Front half of a toy robot's head, which a child turns by hand. Coordinates in mm: x sideways, y to the rear, z up from the floor; the neck's axis is x = y = 0.

It meets:
- the rear half at y = 0, on a round outline from z 180 to 260, 86 wide, with ears out to x ±46.8 at z 213. Its screw seats, 5.6 across, lie at y -13, at (x, z) = (±27, 244) and (0, 196), for 2.6 x 8 screws through 1.8;
- the neck: 39 across up to z 186, then a groove 32 across up to z 187.9, under a flange of 37. A gap in the flange's front lets a stop 1.6 thick swing 30 degrees each way;
- a clear visor, put in from behind: two rounds of radius 15 at x ±18.8, z 219.5, joined by a waist 18.6 high, with a flange 1.6 wider;
- a lamp board that presses on the visor, front face at y -21, with holes at z 205.5 and 233.5 on x = 0.

Loads: a 90 N pull on the head, and falls from 850 mm. Yearly need: 100,000.

Falls call for a tough shell, so this is injection moulded ABS, parted at the seam. Its wall is 1.6 mm thick, but 1.2 in the sunk band above the visor and 2.8 at the helmet's raised sides. A lip 1.2 high and half the wall thick keeps the two halves in line. As drawn, the raised sides would sink, and take three times as long to cool as a wall of 1.6. Before it is made, hollow them from within to 1.6, and leave out the lip there, as it would lose its root; along the cheeks and the band it still keeps the halves in line.

The head hangs on the neck by a half ring, bored to 32.24 and about 1.5 thick, which runs under the neck's flange. Each half takes 45 N of the pull. The rear half bears on 62 mm of arc, but the gap in the flange leaves this one 40. With a lever of 2.5 mm that would bend a ring held all along its edge to about 8 MPa. But a chin that holds it so is solid and up to 5 mm thick, three times the wall, and would sink and slow the moulding. So the chin is cored out from behind, under the ring, to its wall of 1.6, and six ribs 1.1 thick, 8 to 9 mm apart, bear the ring. The outer two, at x ±21, work hardest: 14 mm of arc puts 16 N on each with a lever of 4.5 mm, which bends 15 mm of rib to about 24 MPa, where ABS bears some 40. The ring grows by its draft to 2.1 at the chin, and where it runs into the wall the plastic is still some 3 thick. No core reaches that from behind, so a faint line can sink there, under the chin, and it takes three to four times as long to cool as a wall of 1.6. A fall can start a crack in a sharp inside corner, so the drawing gives the roots of the ring, bosses and ribs a radius of 0.4. The model rounds those that its kernel can, and the toolmaker rounds the rest by the drawing. A rib 1.6 thick reaches to y -16.4 and laps 2.1 into the flange's gap, where it ends the turn.

The visor's opening has 0.15 mm of clearance, and the visor's flange stays behind the face. Two bosses ending at y -21.3 carry the lamp board, which clamps the visor with no glue. The visor's feet end at y -21 and its flange lies 0.1 short of the face, so with bosses that end at y -21 too it could rattle. These leave the board 0.3 to travel: 0.1 presses the visor home, and the other 0.2 bends the board a little and makes up for the spread of the mouldings. Three larger bosses end at y -13 for the head's own screws, which enter from the back and leave the face clean. Ribs steady the upper two.

The model, in CadQuery:

```python
"""Head front."""

import math
import cadquery as cq

FRONT = -1
WALL, RIB, DRAFT = 1.6, 1.1, 0.7
ROOT = WALL / 4                         # radius at the roots of the ring, bosses and ribs
LIP, LEAN = 1.2, 1.5                    # height of the lip at a seam, and draft of a shell at its seam
BIG = dict(pilot=2.08, boss=5.4)
SMALL = dict(pilot=1.76, boss=4.6)
HEAD_Z, HEAD_DEEP, HEAD_FULL, CHIN_FULL = 219.5, 34.5, 2.6, 3.5
HEAD_CHEEK = [(0, 180), (12, 180.4), (24, 182.4), (33, 187.2), (39.3, 194.5), (42.4, 205), (43.1, 218), (42.5, 231)]
HEAD_HELMET = HEAD_CHEEK + [(40.5, 242), (36.5, 250), (30, 255.6), (21, 259), (10, 260.8), (0, 261.2)]
HEAD_CROWN = HEAD_CHEEK + [(40.2, 241.6), (35.8, 249.2), (29.4, 254.5), (20.6, 257.8), (10, 259.6), (0, 260)]
CROWN_BAND = [(21.5, 227), (23, 248, 30), (27, 266)]
EAR_AT, EAR_SIZE = (34.8, 213), (12, 23, 19)
EYE_X = 18.8
GOGGLE_R = 15
GOGGLE_BRIDGE = 9.3
HEAD_SCREWS, HEAD_JOINT = [(-27, 244), (27, 244), (0, 196)], -13
EYE_BOARD_Y, EYE_SCREWS = -21, [(0, 233.5), (0, 205.5)]
EYE_BOSS_Y = EYE_BOARD_Y - 0.3          # short of the board, so that its screws press it on the visor's feet
NECK_D = 39
NECK_TOP = 186
NECK_SEAT = 32
SEAT_RIBS = (4, 12, 21)                 # x of the ribs under the neck's ring
ROOT_LEVELS = (180, 185.5, 186.4, 188.3, 201, 219, 238, 261)    # z between the roots that are rounded together


def tan(degrees):
    return math.tan(math.radians(degrees))


def polar(r, degrees):
    return r * math.cos(math.radians(degrees)), r * math.sin(math.radians(degrees))


def between(table, at):
    """Straight-line reading of a table of rows whose first column rises."""
    a, b = next(((a, b) for a, b in zip(table, table[1:]) if at <= b[0]), table[-2:])
    return [p + (q - p) * (at - a[0]) / (b[0] - a[0]) for p, q in zip(a[1:], b[1:])]


def flipped(outline):
    return [(-p[0], *p[1:]) for p in outline[::-1]]


def whole(half):
    """A symmetric outline from its half toward +x."""
    return half + [p for p in flipped(half) if p[0]]


def contour(outline, y, inset=0):
    """A closed wire of lines and arcs through corners (x, z) or (x, z, radius), moved inward by inset."""
    points = [cq.Vector(p[0], p[1]) for p in outline]
    sense = math.copysign(1, sum(a.cross(b).z for a, b in zip(points, points[1:] + points[:1])))
    corners = []
    for k, p in enumerate(points):
        come, go = (p - points[k - 1]).normalized(), (points[(k + 1) % len(points)] - p).normalized()
        turn = math.atan2(come.cross(go).z, come.dot(go))
        left = cq.Vector(-come.y - go.y, come.x + go.x).normalized()
        tip = p + left * (sense * inset / math.cos(turn / 2))
        r = outline[k][2] if len(outline[k]) > 2 else 0
        if r:
            r = max(r - inset * sense * math.copysign(1, turn), 0.2)
            run = r * abs(math.tan(turn / 2))
            corners.append([tip - come * run, tip + left * math.copysign(r / math.cos(turn / 2) - r, turn), tip + go * run])
        else:
            corners.append([tip])
    corners = [[cq.Vector(p.x, y, p.y) for p in c] for c in corners]
    edges = []
    for c, following in zip(corners, corners[1:] + corners[:1]):
        if len(c) > 1:
            edges.append(cq.Edge.makeThreePointArc(*c))
        edges.append(cq.Edge.makeLine(c[-1], following[0]))
    return cq.Wire.assembleEdges(edges)


def block(outline, y0, y1):
    """An outline drawn along y from y0 to y1, widening by the draft."""
    return cq.Solid.makeLoft([contour(outline, y0), contour(outline, y1, -abs(y1 - y0) * tan(DRAFT))], True)


def turned(profile, axis="z", u=0, v=0):
    """A profile of corners (radius, h) turned about an axis through (u, v)."""
    a, b = polar(1, 40)
    if axis == "y":
        origin, out, way = cq.Vector(u, 0, v), cq.Vector(a, 0, b), cq.Vector(0, 1, 0)
    else:
        origin, out, way = cq.Vector(u, v, 0), cq.Vector(a, b, 0), cq.Vector(0, 0, 1)
    plane = cq.Plane(origin=origin, xDir=out, normal=out.cross(way))
    return cq.Workplane(plane).polyline(profile).close().revolve(360, (0, 0, 0), (0, 1, 0)).val()


def union(*solids):
    return solids[0].fuse(*solids[1:]).clean()


def ring(points, steps):
    """A smooth closed wire through points."""
    return cq.Wire.assembleEdges([cq.Edge.makeSpline([cq.Vector(*p) for p in points], periodic=True, parameters=steps)])


def oval(degrees, full):
    """A point of the unit outline: full is 2 for a circle, more for a squarer one."""
    return [math.copysign(abs(v) ** (2 / full), v) for v in polar(1, degrees)]


def moved_in(outline, by):
    """The points of a smooth anticlockwise outline, moved inward, and their distances along it."""
    points = [cq.Vector(p[0], p[1]) for p in outline]
    steps, inner = [0], []
    for k, p in enumerate(points):
        come, go = p - points[k - 1], points[(k + 1) % len(points)] - p
        way = (come.normalized() * go.Length + go.normalized() * come.Length).normalized()
        inner.append((p.x - way.y * by, p.y + way.x * by))
        steps.append(steps[-1] + go.Length)
    return inner, steps


def pillow(outline, centre, deep, full, wall=0, flat=0.1, fuller=0):
    """A half shell's body, lofted from its outline at the seam to its crown. It runs a little past the seam.
    fuller: the fullness at the bottom, if it differs."""
    points, steps = moved_in(outline, wall)
    reach = (max(p[1] for p in outline) - min(p[1] for p in outline)) / 2
    deep -= wall
    curve = [oval(k / 4, full) for k in range(361)]
    curve = [(s, t) for s, t in curve if s >= flat]
    curve = [(s * (1 - t * deep * tan(LEAN) / reach), t * deep) for s, t in curve]
    run = [0]
    for a, b in zip(curve, curve[1:]):
        run.append(run[-1] + math.hypot((a[0] - b[0]) * reach, a[1] - b[1]))
    table, step = [(r, *c) for r, c in zip(run, curve)], run[-1] / 12
    levels = [(1 + step * tan(LEAN) / reach, -step)] + [between(table, k * step) for k in range(13)]
    low = [max(0, (centre[1] - z) / math.hypot(x - centre[0], z - centre[1])) ** 2 for x, z in points]

    def gain(y):
        if not fuller or y <= 0:
            return 0
        return (1 - (y / deep) ** fuller) ** (1 / fuller) / (1 - (y / deep) ** full) ** (1 / full) - 1

    wires = []
    for s, y in levels:
        shares = [s * (1 + gain(min(y, 0.97 * deep)) * share) for share in low]
        wires.append(ring([(centre[0] + (x - centre[0]) * share, FRONT * y, centre[1] + (z - centre[1]) * share)
                           for (x, z), share in zip(points, shares)], steps))
    return cq.Solid.makeLoft(wires)


def seam_band(outline, inset, y0, y1):
    points, steps = moved_in(outline, inset)
    face = cq.Face.makeFromWires(ring([(x, y0, z) for x, z in points], steps))
    return cq.Solid.extrudeLinear(face, cq.Vector(0, y1 - y0, 0))


def clipped(features, skin):
    """Bosses and ribs, ended in the middle of the wall."""
    outside = cq.Workplane("XY", origin=(-150, -95, -150)).box(300, 94.5, 500, centered=False).cut(skin)
    return union(*features).cut(outside.val()).clean()


def post(screw, x, z, y, reach):
    """A boss that ends at y, and stands on a wall toward reach."""
    r = screw["boss"] / 2
    return turned([(0, y), (r, y), (r + abs(reach - y) * tan(DRAFT), reach), (0, reach)], "y", x, z)


def pilot(screw, x, z, y, reach):
    way = math.copysign(1, reach - y)
    r = screw["pilot"] / 2
    return turned([(0, y - way), (r + 0.3, y - way), (r + 0.3, y), (r + 0.03, y + way * 0.3), (r + 0.03 - abs(reach - y) * tan(0.6), reach), (0, reach)], "y", x, z)


def web(u0, v0, u1, v1, y0, y1, t=RIB):
    """A rib between two points, t thick at its free edge y0."""
    n = cq.Vector(v0 - v1, u1 - u0).normalized() * (t / 2)
    return block([(u0 - n.x, v0 - n.y), (u1 - n.x, v1 - n.y), (u1 + n.x, v1 + n.y), (u0 + n.x, v0 + n.y)], y0, y1)


def face_y(solid, x, z):
    """Where a line along y leaves a solid at the front."""
    line = cq.Edge.makeLine(cq.Vector(x, FRONT * 60, z), cq.Vector(x, 0, z))
    return FRONT * max(FRONT * p.Y for p in line.intersect(solid).Vertices())


def head_pillow(outline, wall=0, less=0):
    return pillow(whole(outline), (0, HEAD_Z), HEAD_DEEP - less, HEAD_FULL, wall, fuller=CHIN_FULL)


def ears(wall):
    (x, z), (wide, high, deep) = EAR_AT, EAR_SIZE
    return [pillow([(way * x + polar(wide, a)[0], z + polar(high, a)[1]) for a in range(-90, 270, 20)], (way * x, z), deep, 2, wall, 0.25) for way in (1, -1)]


def head_skin():
    band = block(whole(CROWN_BAND), -FRONT * 8, FRONT * 40).cut(head_pillow(HEAD_CROWN, less=0.5))
    return union(head_pillow(HEAD_HELMET).cut(band).clean(), *ears(0))


def head_room(wall=WALL):
    return union(head_pillow(HEAD_CROWN, wall, 0.1), *ears(wall))


def goggle_outline(grow=0):
    """Two rounds and the waisted bridge between them."""
    waist = (EYE_X ** 2 + GOGGLE_BRIDGE ** 2 - GOGGLE_R ** 2) / (2 * (GOGGLE_R - GOGGLE_BRIDGE))
    share = GOGGLE_R / (GOGGLE_R + waist)
    x, z = EYE_X * (1 - share), (GOGGLE_BRIDGE + waist) * share
    x, z = EYE_X + (x - EYE_X) * (1 + grow / GOGGLE_R), z * (1 + grow / GOGGLE_R)
    end, bridge = EYE_X + GOGGLE_R + grow, GOGGLE_BRIDGE + grow
    return [[(x, -z), (end, 0), (x, z)], [(x, z), (0, bridge), (-x, z)], [(-x, z), (-end, 0), (-x, -z)], [(-x, -z), (0, -bridge), (x, -z)]]


def goggle_block(grow, draft=0):
    wires = [
        cq.Wire.assembleEdges([
            cq.Edge.makeThreePointArc(*[cq.Vector(x, y, HEAD_Z + z) for x, z in arc])
            for arc in goggle_outline(grow + (y + 30) * tan(draft))
        ])
        for y in (-12, -42)
    ]
    return cq.Solid.makeLoft(wires, True)


def neck_bore():
    return turned([(0, 170), (NECK_D / 2 + 0.3, 170), (NECK_D / 2 + 0.3, NECK_TOP - 0.2), (NECK_SEAT / 2 + 0.12, NECK_TOP), (NECK_SEAT / 2 + 0.12, NECK_TOP + 2.5), (0, NECK_TOP + 2.5)])


def head_half(room):
    """The shell, with its lip."""
    low = NECK_TOP + 3.1
    lipped = cq.Workplane("XY", origin=(-60, -2, low)).box(120, 5, 270 - low, centered=False)
    lip = lipped.intersect(seam_band(whole(HEAD_CROWN), WALL / 2, -0.5, LIP))
    half_space = cq.Workplane("XY", origin=(-200, -90, -200)).box(400, 90, 600, centered=False)
    return cq.Workplane(obj=head_skin()).intersect(half_space).union(lip).cut(room)


def neck_seat():
    """A half ring that turns in the neck's groove with 0.3 of play. The chin is hollow under it, but for the ribs that bear it."""
    low, high = NECK_TOP - 0.1, NECK_TOP + 1.45
    plate = block([(-22, low), (22, low), (22, high), (-22, high)], 0, FRONT * 34)
    ribs = [web(x, 175, x, NECK_TOP + 0.7, FRONT * math.sqrt(max((NECK_D / 2 - 1) ** 2 - x * x, 0)), FRONT * 34) for r in SEAT_RIBS for x in (r, -r)]
    return cq.Workplane(obj=union(plate, *ribs)).intersect(head_pillow(HEAD_CROWN, WALL / 2))


def corners(solid, low, high):
    """The edges from low to high at which two faces meet in an inside corner."""
    sides = {}
    for face in solid.Faces():
        for edge in face.Edges():
            if edge.Length() > 0.01 and low < edge.positionAt(0.5).z < high:
                sides.setdefault(hash(edge), []).append((edge, face.normalAt(edge.positionAt(0.5))))
    found = []
    for pair in sides.values():
        if len(pair) == 2:
            (edge, a), (_, b) = pair
            # a step square to the corner's bisector stays in the material only at an inside corner
            if a.cross(b).Length > 0.3 and solid.isInside(edge.positionAt(0.5) + (a - b).normalized() * 0.01):
                found.append(edge)
    return found


def rooted(solid, room):
    """The solid with a radius at the roots of all that stands on the inside of its wall, one level after another."""
    skin = room.Shells()[0]
    for low, high in zip(ROOT_LEVELS, ROOT_LEVELS[1:]):
        roots = [
            edge for edge in corners(solid, low, high)
            if skin.distance(cq.Vertex.makeVertex(*edge.positionAt(0.5).toTuple())) < 0.02
        ]
        if not roots:
            continue
        try:
            rounded = solid.fillet(ROOT, roots).Solids()[0]
            if rounded.isValid():
                solid = rounded
        except Exception:       # the kernel can't round this level: the drawing gives its radius
            pass
    return solid


room = head_room()
bosses = [post(BIG, x, z, HEAD_JOINT, -40) for x, z in HEAD_SCREWS] + [post(SMALL, x, z, EYE_BOSS_Y, -40) for x, z in EYE_SCREWS]
ribs = [web(x, z, x * 1.4, z + 11, HEAD_JOINT - 1.5, -40) for x, z in HEAD_SCREWS[:2]]
stop = web(0, NECK_TOP + 1, 0, HEAD_SCREWS[2][1], -NECK_SEAT / 2 - 0.4, -40, WALL)   # ends the neck's turn
head_pilots = [pilot(BIG, x, z, HEAD_JOINT, face_y(room, x, z) + 0.8) for x, z in HEAD_SCREWS]
eye_pilots = [pilot(SMALL, x, z, EYE_BOSS_Y, face_y(room, x, z) + 0.5) for x, z in EYE_SCREWS]

head = (
    head_half(room)
    .union(neck_seat())
    .union(clipped(bosses + ribs + [stop], head_room(WALL / 2)))
    .cut(cq.Compound.makeCompound(head_pilots))
    .cut(cq.Compound.makeCompound(eye_pilots))
    .cut(cq.Compound.makeCompound([goggle_block(0.15, 1), neck_bore()]))
)

result = cq.Workplane(obj=rooted(head.solids().val(), room)).clean()
```
